When the wearer's leg is straight, the shank must come to rest against a pin on the knee plate. The plate has a pocket for it, 10.1 mm across and 13 mm deep from its outer face, with a 5.5 mm hole through the remaining 5 mm for a screw from behind. Measured from that outer face, the shank's edge passes from 2 to 20 mm. It meets the pin 40 mm below the knee axis with up to 50 N m, at every stride in which the knee straightens fully. The pin should be replaceable without touching the joint. Two a year, one for each knee.

The push is 50 / 0.040 = 1.25 kN, from the side. A plain pin, 10 mm in diameter and 32 mm long, fills the pocket and stands 19 mm out, so it meets about 17 of the shank's 18 mm.

The push acts about 10.5 mm above the plate: 13 N m, or 134 MPa in a solid 10 mm section. Half-hard drawn C360 brass yields at 170 MPa or more. The bar's own surface is the working surface, so the lathe only faces, chamfers and taps it.

An M5 thread in the inner end takes the screw from behind. It is 10 mm deep and so ends 3 mm below the plate's face, which leaves the most heavily bent section solid. The pocket's wall carries the side push, and the screw only holds the pin in. A worn pin comes out with that one screw.

The model, in FreeCAD:

```python
"""Knee stop. z = 0 is its inner end, on the pocket's floor; the plate's outer face lies at z = 13."""

import FreeCAD as App
import Part
from FreeCAD import Vector

LEAD_IN = 0.5
KNEE_PIN_D = 10
KNEE_PIN_L = 19
KNEE_PIN_SEAT = 13
KNEE_PIN_TAP = 10
Z = Vector(0, 0, 1)


def round_bar(d, length, taps, size, depth):
    """A bar along Z with chamfered ends; taps names the ends, 0 and 1, that are tapped."""
    part = Part.makeCylinder(d / 2, length)
    rims = [e for e in part.Edges if isinstance(e.Curve, Part.Circle)]
    part = part.makeChamfer(LEAD_IN, rims)
    for end in taps:
        way = -Z if end else Z
        part = part.cut(Part.makeCylinder(size / 2, depth, Vector(0, 0, end * length), way))
    return part


def make_knee_stop():
    return round_bar(KNEE_PIN_D, KNEE_PIN_SEAT + KNEE_PIN_L, (0,), 5, KNEE_PIN_TAP)


result = make_knee_stop()
Part.show(result)
```
